When one wheel of a two-hulled vehicle hangs free, the hulls roll against each other until a pair of stops takes the load. You are designing the moving half.

It is welded to the back of a 25 mm steel yoke plate, centred 160 mm from the roll axis, one on each side. The other hull's bulkhead is 67 mm from that plate and must never be touched; the spindle's end float is 0.3 mm. After 20° of roll either way, the part meets a polyurethane buffer of 60 mm diameter, centred 36 mm from the yoke plate. The buffers' blocks will be set to suit your thickness.

The full 4.4 kN m comes to 13.8 kN on each side, often with a blow, square to the radius. Stones and mud get in. The yearly need is 60.

A plain length of flat bar does this job: 60 x 20 mm S355, sawn to 64 mm, welded on and painted. It needs no machining, because the buffer evens out small errors.

The 60 mm width matches the buffer, so the rubber is pressed over nearly its whole face, at about 4.9 MPa. Both broad faces work, one for each direction of roll.

The length leaves 3 mm to the bulkhead, ten times the end float, with some allowance for welding.

The thickness follows from bending at the root: 13.8 kN × 36 mm over 4,000 mm³ is 124 MPa. That leaves a factor of nearly three for blows. A 12 mm bar would see 345 MPa there, close to yield.

CAD program (build123d, mm):

```python
"""Stop post. The origin is in the middle of the bar; x lies along the radius, and the end at z = -32 is welded to the yoke plate."""

from build123d import *

HALF_BASE = 690  # steering axis to each axle
BULKHEAD_T = 10
HALF_WIDTH = 508
REAR_BELT = [(-508, 264), (-264, HALF_WIDTH), (172, HALF_WIDTH), (416, 264)]
YOKE_X = 80
YOKE_T = 25
REAR_FACE = HALF_BASE + REAR_BELT[0][0] - BULKHEAD_T
STOP_BAR = (60, 20)
POST_LONG = REAR_FACE - YOKE_X - YOKE_T - 3
long = POST_LONG

with BuildPart() as bar:
    Box(*STOP_BAR, long)

result = bar.part
```
